This housing joins a nutrunner's motor to its swivelling cable head. Datum: front face; x toward the cable tube.

- Front: a 50 mm spigot enters 20 mm, sealed near its mouth, and is held by three M4 countersunk screws at 14 mm, at 180 and ±25 degrees.
- Rear: the head, 62 mm outside, turns on a 55 mm fit from 56 to 69 mm, sealed by a 1.5 mm cord.
- A clamp sleeve, 40 mm outside with a 46.6 mm flange, goes in from the front, turns, and is kept by a 47 mm circlip. It pulls 2.5 kN sideways.
- Stops: a 3 mm axial pin at radius 23 meets a radial pin, fitted through the sleeve at 62.9 mm.
- A lead leaves toward x at 31 mm through an 8 mm grommet.
- The motor's leads, on a 560 V link, run through the bore. The spigot is earthed, and its M4 screws earth the housing.
- A cover's 2.4 mm flanks touch the 62 mm circle at ±61.5 degrees, each with an M3x12 screw at 5.5 mm, 18 mm nearer the tube.
- Oil mist; 800 a year.

Nearly everything here is round and coaxial, so the part is turned from 6061 tube and then milled and drilled. Outside it is 62 mm, stepping down to the 55 mm neck.

A web at the neck's root, 13 mm long with a 40 mm bore, is the clamp sleeve's journal. The sleeve's flange rests on its front, with the circlip groove just ahead. The neck's sealing groove lies over this web, where there is metal behind it. Behind the web a 50 mm room, 8 mm deep, lets the two stop pins meet. A 3.5 mm hole through the neck lets the radial pin be pressed in after the sleeve; the head later covers it.

Two flats, 2.4 mm deep, sink the cover's flanks flush and leave 3.6 mm of wall. Each M3 thread starts on a small spot face, so the drill does not wander on the curve. All five screw holes open into the bore inside the front seal, so the M3 threads are wetted with sealing threadlocker to keep the mist out. The M4 screws are tightened dry, because their cones carry the earth, and a wicking threadlocker is then run round their heads to seal them. Black anodising protects the outside, but it also insulates. On the screw seats it could leave the housing unearthed round the 560 V leads, so the three M4 countersinks are masked with plugs and stay bare metal, and continuity to the spigot is measured after assembly.

The part in FreeCAD (millimetres):

```python
"""Rear housing. Its front face lies at z = 0 and its rear toward -z; the socket is the cover on its side."""

import FreeCAD as App
import Part
from FreeCAD import Vector
from math import acos, cos, degrees, hypot, radians, sin, tan

EDGE = 0.4  # lead-in on ends, shoulders and mouths
SLIP = 0.06  # off a pilot
PIN_PRESS = 0.02  # off the reamed hole of an m6 pin
CLEAR = {2.5: 2.9, 3: 3.4, 4: 4.5, 6: 7, 8: 8.8}  # clearance holes
COUNTERSUNK_HEAD = 2.24  # of an ISO 10642 screw, in diameters
REAR_L = 56
WAIST_D = 62
FLAT_ANGLE = 18
SPIGOT_D = 47
ORING_GROOVE_DEPTH, ORING_GROOVE_W = 1.2, 2
SWIVEL_CLIP = (40.7, 49.5, 1.75)  # DIN 472 47
CLIP_GROOVE_W = {1.2: 1.3, 1.5: 1.6, 1.75: 1.85}
SHIELD_SPIGOT_L = 20
HOUSING_SCREW_M, HOUSING_SCREW_L, HOUSING_SCREW_AT, HOUSING_SCREW_SUNK = 4, 10, 14, 0.4
HOUSING_SCREW_ANGLES = (180, 25, -25)  # the last two lie under the rear socket
SHIELD_SPIGOT_D = 50
SOCKET_WALL = 2.4
SOCKET_SCREW_UP = 18
SOCKET_SCREW_AT = 5.5
SPOT_FACE_D, SPOT_FACE_DEPTH, SOCKET_THREAD_END = 4, 7.4, 16  # below the socket's flank; each thread starts on a flat and runs through the wall
HARNESS_WAY_D, HARNESS_WAY_AT = 8, 31
CABLE_TUBE_X = 44
COVER_TOP = 54
COVER_M = 3
SWIVEL_NECK_D = 55
SWIVEL_NECK_L = 13
SWIVEL_BORE = 40
SWIVEL_WEB_L = 13
PIN_ROOM_D, PIN_ROOM_L, PIN_WAY_D, PIN_WAY_ANGLE = 50, 8, 3.5, -FLAT_ANGLE  # the two stop pins meet inside the neck
NECK_ORING_AT = 1.5
THRUST_FLANGE_T = 2
STOP_PIN_D, STOP_PIN_L, STOP_PIN_R, STOP_PIN_OUT = 3, 10, 23, 3.5


def polar(r, angle):
    return r * cos(radians(angle)), r * sin(radians(angle))


def profile(start, *steps, bore=False, edge=EDGE, ends=(EDGE, EDGE)):
    """Corners (diameter, z) of a turned surface, from its front to its rear. A step is (diameter, z where it ends),
    with two diameters for a cone. Every corner that stands proud is chamfered; an end of 0 is left sharp."""
    way, corners, z = (-1 if bore else 1), [], start
    steps = [(*(d if isinstance(d, tuple) else (d, d)), end) for d, end in steps]
    for k, (front, rear, end) in enumerate(steps):
        before = ends[0] if k == 0 else min(edge, way * (front - steps[k - 1][1]) / 2) * (z - end > 2 * edge)
        after = ends[1] if k == len(steps) - 1 else min(edge, way * (rear - steps[k + 1][0]) / 2)
        corners += [(front - 2 * way * before, z), (front, z - before)] if before > 0.09 else [(front, z)]
        corners += [(rear, end + after), (rear - 2 * way * after, end)] if after > 0.09 else [(rear, end)]
        z = end
    return [c for k, c in enumerate(corners) if k == 0 or hypot(c[0] - corners[k - 1][0], c[1] - corners[k - 1][1]) > 1e-6]


def revolved(points):
    """The solid that a closed section of points (radius, z) sweeps round the z axis."""
    points = [Vector(r, 0, z) for r, z in points]
    face = Part.Face(Part.makePolygon(points + points[:1]))
    return face.revolve(Vector(0, 0, 0), Vector(0, 0, 1), 360)


def turned(corners):
    """The solid between a profile and the axis."""
    return revolved([(0, corners[0][1]), *[(d / 2, z) for d, z in corners], (0, corners[-1][1])])


def groove(d, front, width, to):
    """The ring of a groove of floor diameter d, open toward the diameter `to`."""
    return revolved([(d / 2, front), (to / 2, front), (to / 2, front - width), (d / 2, front - width)])


def o_ring_groove(seat_d, front):
    """The groove that squeezes a 1.5 cord by 20% in a bore of seat_d."""
    return seat_d - 2 * ORING_GROOVE_DEPTH, front, ORING_GROOVE_W


def clip_groove(clip, rear):
    """The groove of an internal retaining ring, with one flank at `rear`."""
    width = CLIP_GROOVE_W[clip[2]]
    return clip[1], rear + width, width


def hole(place, d, depth, point=False):
    """A hole into the face that `place` lies in; point: it ends in a drill's cone."""
    tool = revolved([(0, 0), (d / 2, 0), (d / 2, -depth), (0, -depth - point * d / 2 * tan(radians(20)))])
    return tool.transformed(place.toMatrix())


def countersunk(place, m, depth):
    """A clearance hole for a countersunk screw whose head lies in `place`."""
    head = COUNTERSUNK_HEAD * m
    tool = turned([(head + 2, 1), (CLEAR[m], (CLEAR[m] - head) / 2), (CLEAR[m], -depth)])
    return tool.transformed(place.toMatrix())


def side_face(r, z=0, angle=0):
    """A placement square to a radius; its x runs round the axis and its y along it."""
    rotation = App.Rotation(Vector(*polar(1, angle + 90), 0), Vector(0, 0, 1), Vector(*polar(1, angle), 0), "ZXY")
    return App.Placement(Vector(*polar(r, angle), z), rotation)


REAR_END = -REAR_L - SWIVEL_NECK_L
WEB_END = REAR_END + PIN_ROOM_L
REAR_OUTSIDE = profile(0, (WAIST_D, -REAR_L), (SWIVEL_NECK_D - SLIP, REAR_END))
REAR_BORE = profile(0, (SHIELD_SPIGOT_D, -SHIELD_SPIGOT_L), (SPIGOT_D, WEB_END + SWIVEL_WEB_L), (SWIVEL_BORE, WEB_END), (PIN_ROOM_D, REAR_END), bore=True, ends=(1, EDGE))
REAR_CLIP_GROOVE = clip_groove(SWIVEL_CLIP, rear=WEB_END + SWIVEL_WEB_L + THRUST_FLANGE_T + 0.1)
NECK_SEAL = o_ring_groove(SWIVEL_NECK_D, -REAR_L - NECK_ORING_AT)
PIN_WAY = side_face(SWIVEL_NECK_D / 2, WEB_END - STOP_PIN_D / 2 - EDGE, PIN_WAY_ANGLE)  # the radial stop pin is pressed in through it
HOUSING_SCREW_SEATS = [side_face(WAIST_D / 2 - HOUSING_SCREW_SUNK, -HOUSING_SCREW_AT, angle) for angle in HOUSING_SCREW_ANGLES]
SOCKET_CROWN_R = COVER_TOP - CABLE_TUBE_X
FLANK_ANGLE = degrees(acos((WAIST_D / 2 - SOCKET_CROWN_R) / CABLE_TUBE_X))  # where the socket's flanks leave the round housing
REBATE_R = WAIST_D / 2 - SOCKET_WALL
STOP_PIN_HOLE = STOP_PIN_D - PIN_PRESS
AXIAL_PIN_HOLE = STOP_PIN_L - STOP_PIN_OUT + 1


def rebates():
    """The cuts for the two flats that the rear socket's flanks lie in."""
    cuts = []
    for side in (1, -1):
        corner = Vector(REBATE_R, -WAIST_D / 4 if side > 0 else 0, -REAR_L)
        box = Part.makeBox(2 * SOCKET_WALL, WAIST_D / 4, REAR_L, corner)
        cuts.append(box.rotated(Vector(0, 0, 0), Vector(0, 0, 1), side * FLANK_ANGLE))
    return cuts


def flank_screws(z):
    """The placements of the socket's two screws, in its flanks."""
    return [side_face(WAIST_D / 2, z, side * FLANK_ANGLE) * App.Placement(Vector(-side * SOCKET_SCREW_UP, 0, 0), App.Rotation()) for side in (1, -1)]


cuts = [turned(REAR_BORE), groove(*REAR_CLIP_GROOVE, SWIVEL_BORE)]
cuts += rebates()
cuts.append(groove(*NECK_SEAL, SWIVEL_NECK_D))
cuts.append(hole(side_face(WAIST_D / 2, -HARNESS_WAY_AT), HARNESS_WAY_D, WAIST_D / 2))
for place in flank_screws(-SOCKET_SCREW_AT):
    for d, depth in ((SPOT_FACE_D, SPOT_FACE_DEPTH), (COVER_M, SOCKET_THREAD_END)):
        cuts.append(hole(place, d, depth))
cuts += [countersunk(place, HOUSING_SCREW_M, HOUSING_SCREW_L) for place in HOUSING_SCREW_SEATS]  # masked from the anodising: their bare cones earth the housing
cuts.append(hole(PIN_WAY, PIN_WAY_D, STOP_PIN_L))
axial_pin = App.Placement(Vector(-STOP_PIN_R, 0, WEB_END), App.Rotation(Vector(1, 0, 0), 180))
cuts.append(hole(axial_pin, STOP_PIN_HOLE, AXIAL_PIN_HOLE, point=True))

part = turned(REAR_OUTSIDE)
for tool in cuts:
    part = part.cut(tool)

result = part.removeSplitter()
Part.show(result)
```
